- Front wall of a mower's control box, next to the battery cover.
- It closes the open end of a shell bent from 1.5 mm sheet: 331.6 mm wide outside, lower corners 3 mm in outer radius, floor on the deck.
- The box's rim slopes down by 11° toward the rear and takes a foam-sealed lid. At this wall's rear face the rim is 221 mm above the deck.
- Two battery leads of 8 mm and two control leads of 5 mm pass through, one of each at 100 mm to either side of the middle, near 132 mm above the deck. They need protection from the edge.
- Any water inside must drain, whichever way the machine leans. The box's rear wall drains the two rear corners; this wall has to drain the front two.
- 600 a year.

Because the shell already has floor and sides, its end can be a flat plate. It is 1.5 mm DC01 like the shell, so a TIG seam heats both edges alike. Laser cutting is the only forming step.

The plate covers the shell's edges, 331.6 mm wide, and its 3 mm lower corners follow the bends. Its top is cut square at 221 mm, the rim's height at the rear face. That is the lower of its two faces, so no edge stands up into the lid's foam. The upper corners are rounded by 3 mm too, though no bend asks for it. This bares the ends of the shell's side edges at the rim, but at the sides' inner faces the plate dips by only 0.4 mm, and the foam, squeezed by 1.6 mm, still closes on it.

Two 28 mm holes take membrane grommets, each pierced for one power and one control lead.

At the bottom are two notches, 12 mm wide and 5 mm high, 150 mm from the middle. The shell's floor fills the lowest 1.5 mm, so 3.5 mm stay open, close to the corners where water gathers on a slope.

CAD program (CadQuery, mm):

```python
"""Box front, drawn flat: x across from the middle, y up from the ground, with the deck at y = 158, and z from the front face to the rear one.
LID_AT, BOX_FRONT and rim_height() use the machine's axes: y forward, z up."""

from math import cos, radians, tan
import cadquery as cq

SIDES = (-1, 1)


def mirrored(points):
    return [(side * x, y) for side in SIDES for x, y in points]


DECK_Z = 158
SHEET = 1.5
GROMMETS, GROMMET_HOLE = mirrored([(100, 290)]), 28
LID_AT = (0, -357.5, 369)
LID_TILT = 11
LID_HALF = (165, 80)
LID_PLAY = 0.7
BOX_X = LID_HALF[0] + SHEET - LID_PLAY
BOX_FRONT = -278
SEAL_T = 5
SEAL_SQUEEZE = 1.6
WEEP, WEEP_X = (12, 5), 150  # width and height of a drain, cut near each lower corner; the height counts from the deck


def rim_height(y):
    drop = (SHEET + SEAL_T - SEAL_SQUEEZE) / cos(radians(LID_TILT))
    return LID_AT[2] - drop + (y - LID_AT[1]) * tan(radians(LID_TILT))


weeps = (
    cq.Workplane("XY")
    .pushPoints(mirrored([(WEEP_X, DECK_Z)]))
    .rect(WEEP[0], 2 * WEEP[1])
    .extrude(SHEET)
    .edges("|Z")
    .fillet(2)
)

front = (
    cq.Workplane("XY", origin=(0, DECK_Z, 0))
    .box(2 * BOX_X, rim_height(BOX_FRONT - SHEET) - DECK_Z, SHEET, centered=(True, False, False))
    .edges("|Z")
    .fillet(2 * SHEET)
    .cut(weeps)
    .faces(">Z")
    .workplane(origin=(0, 0, SHEET))
    .pushPoints(GROMMETS)
    .hole(GROMMET_HOLE)
)

result = front
```
